- Ties the two chain stays of a bicycle frame together behind the cranks and holds the lower front end of the rear mudguard.
- Datum: the rear axle, measuring forward along the line to the crank axis, and sideways from the middle plane.
- Chain stays: steel tubes, 18 mm across. Their centres are 40 mm off the middle plane at 325 mm and 18 mm off it at 458 mm, straight between.
- Mudguard: its outer face crosses the middle plane at 352 mm and must rest against this part. An M5 x 25 screw runs forward through both, with a nut 6 mm high.
- The bottom bracket shell begins at 438 mm.
- Load: about 50 N from the shaking mudguard.
- Spray and salt. 20,000 needed yearly.

The mudguard's load is tiny, so the screw and the welds settle the size. I take S355 tube, 12 mm across with a 1.5 mm wall, and centre it at 358 mm so that its back touches the mudguard. Twelve millimetres leaves metal on both sides of the 5.5 mm screw hole, and the M5 x 25 still reaches through its nut.

At that place the stays' centres are 34.5 mm off the middle and close in at 9.4 degrees. Each end is coped to the 18 mm stay at that angle, so the weld has no wide gap to fill. The blank is sawn 72 mm long, and about 51 mm remains between the stays along the axis. Mid-span bending is 50 N × 51 mm / 4, or 0.6 N m, about 13 MPa at the screw hole. The part is powder coated with the frame.

CAD program (FreeCAD, mm):

```python
"""Lower bridge."""

from math import hypot
import FreeCAD as App
import Part
from FreeCAD import Vector

RIGHT, LEFT = -1, 1
SIDES = (RIGHT, LEFT)

CRANK_X = 455
CRANK_DROP = 50
WALL = 1.5
CHAIN_STAY_D = 18
BRIDGE_D = 12
STAY_ROOT_Y = 18  # the chain stays leave a land for their welds inside the shell's faces, and clear the chainring
GUARD_R = 352
LOWER_BRIDGE_R = GUARD_R + BRIDGE_D / 2
LOWER_BRIDGE_Y = 36

# The chain stay's front leg, with x forward from the middle of the bridge, along the line from the rear axle to the crank axis
BEND_X, BEND_Y = 325 - LOWER_BRIDGE_R, 40
ROOT_X = hypot(CRANK_X, CRANK_DROP) - LOWER_BRIDGE_R
RUN, RISE = ROOT_X - BEND_X, STAY_ROOT_Y - BEND_Y
COPE_Y = BEND_Y - BEND_X * RISE / RUN

start = Vector(0, -LOWER_BRIDGE_Y, 0)
outer = Part.makeCylinder(BRIDGE_D / 2, 2 * LOWER_BRIDGE_Y, start, Vector(0, 1, 0))
bore = Part.makeCylinder(BRIDGE_D / 2 - WALL, 2 * LOWER_BRIDGE_Y, start, Vector(0, 1, 0))
result = outer.cut(bore)

# A cope for the stay at each end, and the hole for the mudguard's screw.
for side in SIDES:
    along_stay = Vector(RUN, side * RISE, 0).normalize()
    stay_start = Vector(0, side * COPE_Y, 0) - along_stay * 12
    result = result.cut(Part.makeCylinder(CHAIN_STAY_D / 2, 24, stay_start, along_stay))

result = result.cut(Part.makeCylinder(5.5 / 2, 16, Vector(-8, 0, 0), Vector(1, 0, 0)))

Part.show(result)
```
